A pivot pin crosses a 25 mm chamber between a rear panel and a 5 mm acrylic window. Its 4 mm journal ends 7.9 mm short of the window's inner face, tapering at 45 degrees to an M3 stud that passes through a 4.2 mm hole in the window to a nut outside.

Your piece fills the space between journal and window. It must set the window's distance, and keep an 8 mm thick eye on the 9.2 mm journal, between two washers 8 mm across and 0.5 mm thick, free to turn with 0.2 mm of end play however hard the nut is tightened. The leg on that eye can push 50 N sideways, about half of it toward the window end. Its housing is 18 mm thick, centred on the eye's thickness, and starts 4.5 mm from the pin's axis; it swings round your piece and mustn't touch it. It mustn't crush or crack the acrylic. The rig is used indoors, and 15 are needed a year.

The nut's pull must go into the pin and never into the eye. So the sleeve seats on the pin's own taper: its 3.1 mm bore opens at 45 degrees to 4 mm at the end face. Once the cones meet, that face is level with the end of the journal, and the washers and eye keep their 9.2 - 8 - 2 x 0.5 = 0.2 mm however tight the nut is. The cone also centres the sleeve on the pin.

The length is 7.9 mm, which puts the window where it belongs. The body is 8 mm across, to match the washer and to clear the leg's housing by 0.5 mm. At the window a flange 10.5 mm across and 1.5 mm thick spreads the clamping force: round the 4.2 mm hole it bears on 73 mm², twice what the plain sleeve would. The housing ends 3.5 mm short of the window, so the flange clears it by 2 mm.

It is turned from 6061-T6 bar, which cuts quickly and holds the cone that sets the play and the length that sets the window's distance.

The part in FreeCAD (millimetres):

```python
"""Base spacer."""

import FreeCAD as App
import Part
from FreeCAD import Vector

CHAMBER = 25  # room for the legs between pane and back panel
EYE_HOLE = 4.25
REAR_EYE_T = 8
EDGE = 0.3  # lead-ins and broken edges
RUNNING_PLAY = 0.25  # a 4 mm journal in the actuator's moulded M4 eye; the weight loads each leg one way only, and so takes the play up
PIN_JOURNAL_D = EYE_HOLE - RUNNING_PLAY
THRUST_WASHER_T = 0.5
END_PLAY = 0.1
BASE_JOURNAL_L = REAR_EYE_T + 2 * (THRUST_WASHER_T + END_PLAY)
COLLAR_L = (CHAMBER - BASE_JOURNAL_L) / 2
COLLAR_D = 8
SPACER_BORE, SPACER_FLANGE_D, SPACER_FLANGE = 3.1, 10.5, 1.5


def turned(*profile):
    """A round piece from its (diameter, z) corners."""
    points = [Vector(d / 2, 0, z) for d, z in profile]
    face = Part.Face(Part.makePolygon(points + points[:1]))
    return face.revolve(Vector(0, 0, 0), Vector(0, 0, 1), 360)


result = turned(
    (SPACER_BORE + 2 * EDGE, 0),
    (SPACER_BORE, -EDGE),
    (SPACER_BORE, (PIN_JOURNAL_D - SPACER_BORE) / 2 - COLLAR_L),
    (PIN_JOURNAL_D, -COLLAR_L),
    (COLLAR_D - 2 * EDGE, -COLLAR_L),
    (COLLAR_D, EDGE - COLLAR_L),
    (COLLAR_D, -SPACER_FLANGE),
    (SPACER_FLANGE_D, -SPACER_FLANGE),
    (SPACER_FLANGE_D, 0),
)
Part.show(result)
```
